Electronics travel to 900 m in a dry housing. This part is its body, between two end caps.

- Length 400 mm. Datum for depths: each end face.
- Cap spigots are 199.9 mm across and 24 mm deep, with 3.5 mm O-rings at 8 and 17 mm.
- The caps are 224 mm across. Each has four M5 screws on a 212 mm circle, which reach 10 mm in.
- Inside, soft pads on metal shoes lead out heat, up to 150 W in all. Their free faces lie at radius 99.3 mm and should be squeezed by 0.3 mm.
- Room outside: 240 mm across.
- External pressure 9.05 MPa; sea water.
- Racks slide in and out over the seal faces many times.
- 24 a year.

Heat has to reach the sea through the wall, so I choose 6061-T6 and hard anodise it against sea water and wear.

The ends are bored to 200 mm for the O-rings, with a chamfer at the mouth that leads them in. Between them the bore is 198 mm, which gives the pads their 0.3 mm squeeze. A short taper joins the two.

An outside diameter of 224 mm matches the caps and gives a 12 mm wall. Hoop stress at the seal bore is 2 × 9.05 × 112² / (112² − 100²) = 89 MPa, against a yield of 240. The wall must also hold the M5 threads, and 3.5 mm of metal remains on either side of them, or 2.5 mm at the chamfered mouth.

It is turned from thick tube and bored right through. Both ends are alike, so either cap fits either end.

The model, in OpenSCAD:

```openscad
// Pressure tube.

$fn = 96;

TUBE_L = 400;
TUBE_R = 112;
TUBE_BORE = 100;
CAP_BOLT_R = 106;
M5_PITCH = 0.8;
eps = 0.01;

module drill(d, depth) {
    translate([0, 0, -depth])
        cylinder(d = d, h = depth + eps);
}

// A tapped hole, with its drill three pitches deeper.
module tap(d, depth, pitch) {
    drill(d, depth);
    drill(d - pitch, depth + 3 * pitch);
}

module tube_section() {
    mouth = [
        [TUBE_BORE - 1, 30],
        [TUBE_BORE, 28],
        [TUBE_BORE, 3],
        [TUBE_BORE + 1, 0],
        [TUBE_R, 0]
    ];
    polygon(concat(
        mouth,
        [for (i = [len(mouth) - 1 : -1 : 0]) [mouth[i][0], TUBE_L - mouth[i][1]]]
    ));
}

module cap_screws() {
    for (a = [45 : 90 : 315])
        rotate([0, 0, a])
            translate([CAP_BOLT_R, 0, 0])
                children();
}

difference() {
    rotate_extrude($fn = 360)
        tube_section();

    cap_screws() {
        rotate([180, 0, 0])
            tap(5, 11, M5_PITCH);
        translate([0, 0, TUBE_L])
            tap(5, 11, M5_PITCH);
    }
}
```
